This strap sets the tension of the right-hand spring band in a back-support suit. It runs from the band's fitting, over the shoulder, through a cam buckle, to something the wearer can grip.

Distances are along the shoulder arm, from where the two arms' lines meet at the spine:
- fitting's bar at 275 mm, 7 mm wide and 4 mm thick, with a slot 27 mm wide;
- keeper centred at 302 mm, 25 mm long, with 3.0 mm of height under it;
- cloth tunnel from 362 to 486 mm;
- cam pin at 507 mm; the open cam leaves a 2.5 mm gap and is 27 mm wide.

From its normal position the strap must pull in by 10 mm and pay out by 260 mm, then stop by itself. Work loads it to 150 N, a hard pull to 300 N. It gets wet and muddy. Make 3,000 a year.

The cam needs an even strip that its teeth can grip, so this is polyester webbing, 25 mm wide and 1.2 mm thick, hot cut so that the ends are sealed.

At the fitting the strap wraps the bar and laps back on itself, with 38 mm to sew. Two plies are 2.5 mm thick and slide under the 3.0 mm keeper. The lap ends at 328 mm, so even when pulled in by 10 mm it stays out of the tunnel.

The other end is a pull loop about 85 mm long, folded at a 9 mm radius to leave room for a finger. Its end is turned back once more. Three plies make 3.8 mm there, which can't pass the 2.5 mm gap, so the loop is also the stop. It starts 267 mm beyond the pin, and its thick end meets the cam 7 mm short of the pin, which gives the 260 mm.

CAD program (CadQuery, mm):

```python
"""Right activation strap."""

import math
import cadquery as cq

BINDING = 1.5
WEB, WEB_W = 1.2, 25  # webbing
ELASTIC = 1.2
PLY = WEB + 0.1  # from one layer of webbing to the next
TACK = 38  # sewn length of a loaded end
STOP_L = 17
EASY_BEND, TIGHT_BEND = 6, 2  # radii of a strap's middle layer
PULL_RANGE = [-260, 10]  # the upper fittings: from where the pull loop meets the cam to where they meet the keepers
ARM_ROLLS = [(125, 0, 9, 300), (264, 0, 16, 90), (368, 5, 115, 55)]  # s, slant, angle, radius
ARM_END = 552
LINK_R = 30
KEEPER_S = 302
BAND_S, BAND_L = 90, 160  # lower end, length between the fittings' bars
FITTING_T = 4
FITTING_SPAN = 25
FITTING_BAR = 7  # width of the band's bar and of the strap's
FITTING_EDGE = 0.6
FITTING_WRAP = FITTING_T / 2 + 0.1  # inside radius of a loop round a bar
BAR_EDGE = FITTING_BAR / 2 - FITTING_EDGE  # its centre, from the middle of the bar
BAND_LEVEL = BINDING + ELASTIC + FITTING_WRAP
CAM_S = 507  # the pin of the cam buckle, along the arm, at the collarbone
CAM_ANVIL = 6.8
CAM_BAR_X = 14
CAM_REAR = -17
PULL_LOOP, PULL_R, PULL_STOP = 76, 9, 7  # the pull loop, and how far from the pin its thick end meets the cam
PULL_LEVEL, PULL_ROLL = BINDING + 2 * PLY + 1, (568, 15, 22)  # over the webbing that ties the cam buckle to the vest; s, slant and angle where the tail swings clear of the chest
PULL_L = PULL_STOP - PULL_RANGE[0] + PULL_LOOP


def shift(x, y, z):
    return cq.Location(cq.Vector(x, y, z))


def turn_y(angle):
    return cq.Location(cq.Vector(0, 0, 0), cq.Vector(0, 1, 0), angle)


def turn_z(angle):
    return cq.Location(cq.Vector(0, 0, 0), cq.Vector(0, 0, 1), angle)


def position(place):
    return cq.Vector(*place.toTuple()[0])


def y_direction(place):
    return position(place * shift(0, 1, 0)) - position(place)


class Flat:
    """A flat stretch of the surface that the cloth lies on, and the roll that leads on from it."""

    def __init__(self, place):
        self.place, self.next_roll = place, None

    def roll(self, x, y, heading, angle, radius):
        """A roll that starts at (x, y), square to heading. A negative angle curves round the body."""
        self.next_roll = Roll(self, x, y, heading, angle, radius)
        return self.next_roll

    def around(self, axle, angle):
        """A roll about the y axis of axle."""
        local = self.place.inverse * axle
        centre, along = position(local), y_direction(local)
        heading = math.degrees(math.atan(-along.x / along.y))
        return self.roll(centre.x, centre.y, heading, angle, abs(centre.z))

    def under(self, x):
        """The flat or roll that a point of the middle line lies on."""
        roll = self.next_roll
        if roll is None or roll.past(x, 0) <= 0:
            return self
        return roll if roll.past(x, 0) < roll.width else roll.after.under(x)

    def frame(self, x, y, z):
        return self.place * shift(x, y, z)

    def at(self, x, z=0):
        """The place of a point of the middle line, as worn."""
        return self.under(x).frame(x, 0, z)

    def chain(self):
        """The rolls that follow one another from here."""
        return [self.next_roll, *self.next_roll.after.chain()] if self.next_roll else []


class Roll:
    """A stretch of the surface that curves one way, about its axle."""

    def __init__(self, flat, x, y, heading, angle, radius):
        self.x, self.y, self.heading = x, y, math.radians(heading)
        self.line = shift(x, y, 0) * turn_z(heading)
        self.angle, self.radius = angle, math.copysign(radius, angle)
        self.width = math.radians(angle) * self.radius
        self.axle = flat.place * self.line * shift(0, 0, self.radius)
        self.after = Flat(self.turned(self.width))

    def past(self, x, y):
        return (x - self.x) * math.cos(self.heading) + (y - self.y) * math.sin(self.heading)

    def crossing(self, run, y):
        """Where a line along the strap, at y, is run past the start of the roll."""
        return (run - self.past(0, y)) / math.cos(self.heading)

    def turned(self, run):
        return self.axle * turn_y(-math.degrees(run / self.radius)) * shift(-run, 0, -self.radius) * self.line.inverse

    def frame(self, x, y, z):
        return self.turned(self.past(x, y)) * shift(x, y, z)


def bar(place, x, z, radius=0):
    return [(place * shift(x, 0, z), radius)]


def lie(lay, start, end, level, thickness=WEB):
    """Stations of a strap that lies on a track from start to end, its inner face at level."""
    z, way = level + thickness / 2, 1 if end > start else -1
    rolls = [r for r in lay.chain() if r.past(max(start, end), 0) > 0 and r.past(min(start, end), 0) < r.width]
    return [(lay.at(start, z), 0), *[(r.axle, way * (r.radius - z)) for r in rolls[::way]], (lay.at(end, z), 0)]


def thread(stations):
    """The lay and the cut length of a strap that is drawn taut along its stations."""
    lay = flat = Flat(stations[0][0])
    for k, ((place, radius), (ahead, next_radius)) in enumerate(zip(stations, stations[1:])):
        local = flat.place.inverse * place
        here, along = position(local), y_direction(local)
        step = position(flat.place.inverse * ahead) - here
        run = (step.x * along.y - step.y * along.x) * math.copysign(1, along.y) if radius else step.x
        offset = (next_radius - here.z * bool(radius)) / math.hypot(run, step.z)
        angle = (math.degrees(math.atan2(step.z, run) - math.asin(max(-1, min(1, offset)))) + 180) % 360 - 180
        if k == 0:
            flat.place = place * turn_y(-angle)
        elif radius:
            flat = flat.around(place, angle % math.copysign(360, radius)).after
        elif abs(angle) > 0.1:
            bend = EASY_BEND if abs(angle) < 30 else TIGHT_BEND
            flat = flat.roll(here.x - bend * math.tan(math.radians(abs(angle) / 2)), 0, 0, angle, bend).after
    return lay, position(flat.place.inverse * stations[-1][0]).x


def flat_piece(flat, start, end, width, thickness):
    """A flat stretch of webbing; start and end are given at its right and left edges."""
    corners = [(start[0], -width / 2), (end[0], -width / 2), (end[1], width / 2), (start[1], width / 2)]
    piece = cq.Workplane("XY", origin=(0, 0, -thickness / 2)).polyline(corners).close().extrude(thickness)
    return piece.val().moved(flat.place)


def ring_piece(roll, width, thickness):
    """A band about the axle of a roll, square to it."""
    piece = (
        cq.Workplane("YZ")
        .moveTo(-roll.y, -roll.radius)
        .rect(width, thickness)
        .revolve(abs(roll.angle), (0, 0, 0), (-math.copysign(1, roll.angle), 0, 0))
    )
    return piece.val().moved(roll.axle)


def slanted_envelope(roll, width, thickness):
    """The space between the edges of a strap that crosses a roll at a slant."""
    steps = [k / 12 for k in range(13)]
    curves = []
    for y, z in [(-width / 2, -thickness), (width / 2, -thickness), (width / 2, thickness), (-width / 2, thickness)]:
        points = [position(roll.frame(roll.crossing(k * roll.width, y), y, z)) for k in steps]
        curves.append((cq.Edge.makeSpline(points, parameters=steps), points))
    faces = [cq.Face.makeRuledSurface(a[0], b[0]) for a, b in zip(curves, curves[1:] + curves[:1])]
    for end in (0, -1):
        faces.append(cq.Face.makeFromWires(cq.Wire.makePolygon([points[end] for _, points in curves], close=True)))
    return cq.Solid.makeSolid(cq.Shell.makeShell(faces))


def webbing(stations, width=WEB_W, thickness=WEB):
    """A straight length of webbing, threaded along its stations."""
    lay, length = thread(stations)
    pieces, flat, start = [], lay, (0, 0)
    for roll in lay.chain():
        end = [roll.crossing(0, y) for y in (-width / 2, width / 2)]
        pieces.append(flat_piece(flat, start, end, width, thickness))
        if abs(roll.heading) < 1e-6:
            pieces.append(ring_piece(roll, width, thickness))
        else:
            ring = ring_piece(roll, 3 * width, thickness)
            pieces += ring.intersect(slanted_envelope(roll, width, thickness)).Solids()
        flat, start = roll.after, [roll.crossing(roll.width, y) for y in (-width / 2, width / 2)]
    pieces.append(flat_piece(flat, start, (length, length), width, thickness))
    return cq.Workplane(obj=pieces[0].fuse(*pieces[1:], tol=1e-5).clean())


def track(rolls):
    """The surface as a straight strap meets it that sets out along x. It has coordinates of its own."""
    lay = flat = Flat(shift(0, 0, 0))
    for s, slant, angle, radius in rolls:
        flat = flat.roll(s, 0, slant, -angle, radius).after
    return lay


PULL = track(ARM_ROLLS + [(*PULL_ROLL, LINK_R)])
UPPER_FITTING = PULL.at(BAND_S + BAND_L, BAND_LEVEL)


def folded_end(lay, end, level, way=1):
    """A strap's end, turned back on itself so that it can't run out of its buckle."""
    return bar(lay.at(end, level), 0, WEB / 2 + TIGHT_BEND, way * TIGHT_BEND) + lie(lay, end - way * 9, end - way * STOP_L, level + PLY)


def round_jaws(fitting):
    """Over the strap's bar of a band fitting, and down through its slot."""
    wrap = FITTING_WRAP + WEB / 2
    return bar(fitting, FITTING_SPAN + FITTING_BAR / 2, wrap) + bar(fitting, FITTING_SPAN - BAR_EDGE, 0, wrap)


def make_right_activation_strap():
    """From the upper fitting over the shoulder and through the cam buckle, to the pull loop, whose folded end is too thick for the cam."""
    tack, loop_end = KEEPER_S - WEB_W / 2, CAM_S + PULL_L
    loop = loop_end - PULL_LOOP
    return webbing(
        lie(PULL, tack + TACK, tack, PLY) + round_jaws(UPPER_FITTING)
        + lie(PULL, tack, CAM_S + CAM_REAR - 1, 0)[1:] + lie(PULL, CAM_S - 7, CAM_S + CAM_BAR_X + 4, CAM_ANVIL)
        + lie(PULL, ARM_END - 4, loop + 28, PULL_LEVEL) + bar(PULL.at(loop_end, PULL_LEVEL + WEB / 2), 0, PULL_R, PULL_R)
        + lie(PULL, loop + 24, loop, PULL_LEVEL + PLY)[:1] + folded_end(PULL, loop + 3, PULL_LEVEL + PLY, -1))


result = make_right_activation_strap()
```
